On a bench analyser the shut hood lies, on each side, with a soft edge buffer on a stub that stands out of the arm's steel lug; we need that stub, 800 a year. The lug is 3 mm thick with a plain 4 mm hole, and another wall stands 2 mm behind it; measured outward from the lug's outer face, the buffer covers 2 to 8 mm, the hood's 2 mm sheet presses through its middle at 5 mm, and the buffer must come to rest 2.5 mm above the hole's axis. The hood rests with about 5 N on each side, but one that is let go from upright may strike with an estimated 400 N, in air that carries acid vapour.

The resting height fixes the diameter: 5 mm puts the top of the pin 2.5 above the hole's axis. It is turned from stainless 303 bar, which needs no coat against the vapour.

A spigot of 4.04 mm is pressed into the 4 mm hole until the shoulder meets the lug. It is 3 mm long, so it ends flush and stays clear of the wall behind. A 0.3 chamfer starts it in the hole.

The pin stands out 7 mm. Its full diameter reaches 6.2, just past the hood's sheet, which ends at 6; the buffer comes down from above and reaches 1 past the pin's end, so the 0.8 chamfer there keeps a sharp edge from cutting it.

The dropped hood decides the strength: 400 N × 5 mm = 2 Nm, or about 310 MPa in the spigot if the shoulder takes none of it. Annealed 303 would yield, so the bar must be cold drawn, and a drop test has to confirm the fit.

The part in FreeCAD (millimetres):

```python
"""Rest pin."""

import FreeCAD as App
import Part
from FreeCAD import Vector

PLATE_T = 3
REST_PIN_D = 5
REST_PIN_SEAT = 4


def turned(*points):
    """Revolves a section of (radius, z) about z; a third value chamfers that corner."""
    corners = []
    for before, p, after in zip(points[-1:] + points[:-1], points, points[1:] + points[:1]):
        here = Vector(p[0], 0, p[1])
        if len(p) == 3:
            for q in (before, after):
                corners.append(here + (Vector(q[0], 0, q[1]) - here).normalize() * p[2])
        else:
            corners.append(here)
    section = Part.Face(Part.makePolygon(corners + corners[:1]))
    return section.revolve(Vector(0, 0, 0), Vector(0, 0, 1), 360)


seat = REST_PIN_SEAT / 2 + 0.02
pin = turned((0, 7), (REST_PIN_D / 2, 7, 0.8), (REST_PIN_D / 2, 0), (seat, 0), (seat, -PLATE_T, 0.3), (0, -PLATE_T))

result = pin
Part.show(result)
```
